When a drone's arms are folded for the road, something must catch each one and keep it from rattling. That is this part: four per aircraft, 1,600 a year.

Datum: the beam's upright outer face at half its height, 80 mm behind the middle of the beam's length for the rear pair and 80 mm ahead of it for the front pair. The beam is 50 mm high and its edges are rounded to 3 mm, so this face is flat for only 22 mm above and below the datum. The folded arm is a 35 mm carbon tube. Its axis passes 108 mm out and 113 mm up, sloping 18 degrees along the beam. It arrives from outside, moving inward and slightly down, 18 degrees from level. It climbs rearward on both sides of the aircraft, so the slope is handed. The front pair is mounted upside down for arms that fold low. I want one design for all four places.

The beam offers two M4 threaded inserts, 16 mm to each side and 16 mm below the datum, with heads standing 0.5 mm proud. Stick-on rubber bumpers, 8 mm across and 2.2 mm high, are available. On rough tracks the arm pushes with about 70 N. Expect sun, mud and fertiliser.

One piece for four places means it must be symmetrical about its middle plane. The jaw therefore flares both ways from that plane by about 17 degrees, so a tube sloping either way lies along one half of each finger.

The jaw is 39.6 mm wide at its narrowest. With a bumper on each finger, outboard of the tube's centre, about 33.4 mm is left. The 35 mm tube has to push past the rubber and is then held.

PA6-GF30 is stiff enough for the reach and doesn't corrode. The horn is 16 mm deep, with 3 mm edges, thinner diagonals and a 3 mm middle web, so it moulds without thick lumps. It parts in the middle plane; a slide forms the foot's seat and holes.

The foot is 46 mm long, with shallow seats over the insert heads. Its lower edge overhangs the beam's rounded corner, so a downward 70 N levers about the end of the flat face, only 6 mm below the screws: 70 x 108 / 6 = 1260 N, shared by two. M4 screws bear that.

The part in FreeCAD (millimetres):

```python
"""Arm clip. A trussed horn; its jaw flares both ways by the slope of the folded arm."""

import FreeCAD as App
import Part
from FreeCAD import Vector
from math import acos, degrees, radians, sin, tan

DRAFT = 1
CLEAR = {3: 3.4, 4: 4.5, 5: 5.5, 6: 6.6}  # clearance holes, ISO 273 medium
ARM_Z = 467
BODY_Y = 155
ARM_TURN, ARM_ROLL = 45, 25
HINGE_R = 310
PIVOT_Y = 27
FOLD = 132
TUBE_D = 35
CLIP_X, CLIP_T, CLIP_RIB, CLIP_FOOT_T, CLIP_SCREWS = 80, 16, 3, 4.2, [(-16, -16), (16, -16)]
JAW_R = 19.8


def outline(*corners):
    """A flat face through corners (u, v) or (u, v, radius)."""
    spots = [Vector(c[0], c[1], 0) for c in corners]
    turns = []
    for i, corner in enumerate(corners):
        spot = spots[i]
        radius = corner[2] if len(corner) > 2 else 0
        back = (spots[i - 1] - spot).normalize()
        ahead = (spots[(i + 1) % len(spots)] - spot).normalize()
        half = back.getAngle(ahead) / 2
        reach = radius / tan(half)
        middle = (back + ahead).normalize() * (radius / sin(half) - radius)
        turns.append((radius, spot + back * reach, spot + middle, spot + ahead * reach))
    edges = []
    for i, (radius, start, middle, end) in enumerate(turns):
        if radius:
            edges.append(Part.Arc(start, middle, end).toShape())
        edges.append(Part.LineSegment(end, turns[(i + 1) % len(turns)][1]).toShape())
    return Part.Face(Part.Wire(edges))


def rectangle(us, vs):
    return outline((us[0], vs[0]), (us[1], vs[0]), (us[1], vs[1]), (us[0], vs[1]))


def slot(a, b, width):
    """A flat face with round ends centred on a and b."""
    along = (b - a).normalize() * (width / 2)
    side = Vector(-along.y, along.x, 0)
    edges = [
        Part.LineSegment(a - side, b - side),
        Part.Arc(b - side, b + along, b + side),
        Part.LineSegment(b + side, a + side),
        Part.Arc(a + side, a - along, a - side),
    ]
    return Part.Face(Part.Wire([e.toShape() for e in edges]))


def grown(face, by):
    return face.makeOffset2D(by).Faces[0]


def prism(face, start, end, draft):
    """The face, sketched in (y, z), drawn from start to end along x, narrowing by the draft on its way."""
    far = grown(face, -abs(end - start) * tan(radians(draft)))
    wires = [face.OuterWire.translated(Vector(0, 0, start)), far.OuterWire.translated(Vector(0, 0, end))]
    return Part.makeLoft(wires, True, True).rotated(Vector(0, 0, 0), Vector(1, 1, 1), 120)


def peg(spot, d, depth, draft):
    """A round of diameter d at depth that narrows by the draft toward y = 0."""
    x, z = spot
    return Part.makeCone(d / 2, d / 2 - depth * tan(radians(draft)), depth, Vector(x, depth, z), Vector(0, -1, 0))


def pos(x, y, z):
    return App.Placement(Vector(x, y, z), App.Rotation())


def rot(axis, angle):
    return App.Placement(Vector(0, 0, 0), App.Rotation(axis, angle))


X, Z = Vector(1, 0, 0), Vector(0, 0, 1)
HINGE_AT = pos(0, 0, ARM_Z) * rot(Z, ARM_TURN) * pos(HINGE_R, 0, 0) * rot(X, ARM_ROLL)
CLIP_AT = Vector(-CLIP_X, BODY_Y, ARM_Z)
FOLDED = HINGE_AT * pos(0, PIVOT_Y, 0) * rot(Z, FOLD) * pos(0, -PIVOT_Y, 0)
TUBE_WAY = FOLDED.Rotation.multVec(X)
JAW = FOLDED.Base + TUBE_WAY * ((-CLIP_X - FOLDED.Base.x) / TUBE_WAY.x) - CLIP_AT
FOLD_AXIS = FOLDED.Rotation.multVec(Z)
JAW_MOUTH = FOLD_AXIS.cross(X).normalize()


def clip_foot_holes():
    """For the screws, with seats for the heads of the rivet nuts."""
    return [peg(spot, d, depth, -DRAFT) for spot in CLIP_SCREWS for d, depth in ((CLEAR[4], CLIP_FOOT_T + 0.2), (7.4, 0.5))]


horn = outline((-0.5, -24), (10, -24, 4), (50, 24, 30), (129, 87, 2), (114, 148, 2), (74, 137, 14), (17, 26, 20), (-0.5, 22))
jaw = Vector(JAW.y, JAW.z, 0)
inward = Vector(JAW_MOUTH.y, JAW_MOUTH.z, 0)
mouth_start = -TUBE_D / 2 - 0.15
mouth = slot(jaw + inward * (mouth_start + JAW_R), jaw + inward * (mouth_start + 80 - JAW_R), 2 * JAW_R)
truss = [(0, -8), (22, -8), (14, 25), (54, 30), (42, 70), (90, 60), (62, 110), (88, 108)]
flare = 90 - degrees(acos(FOLD_AXIS.x))

bays = grown(horn, -CLIP_RIB).cut(grown(mouth, CLIP_RIB + 1.3))
for a, b in zip(truss, truss[1:]):
    bays = bays.cut(slot(Vector(a[0], a[1], 0), Vector(b[0], b[1], 0), CLIP_RIB - 0.6)).removeSplitter()

# one half, from the middle plane toward +x
half = prism(horn, 0, CLIP_T / 2, DRAFT)
half = half.cut(prism(mouth, 0, CLIP_T, -flare))
for bay in bays.Faces:
    half = half.cut(prism(grown(grown(bay, -1.2), 1.2), CLIP_T / 2, CLIP_RIB / 2, DRAFT))
half = half.fuse(prism(rectangle((-1, CLIP_FOOT_T + 0.13), (-24.2, -8)), 0, 23, 0.6))
half = half.cut(Part.makeBox(60, 10, 200, Vector(-30, -10, -100)))

clip = half.fuse(half.mirror(Vector(0, 0, 0), X)).removeSplitter()
for hole in clip_foot_holes():
    clip = clip.cut(hole)

result = clip.removeSplitter()
Part.show(result)
```
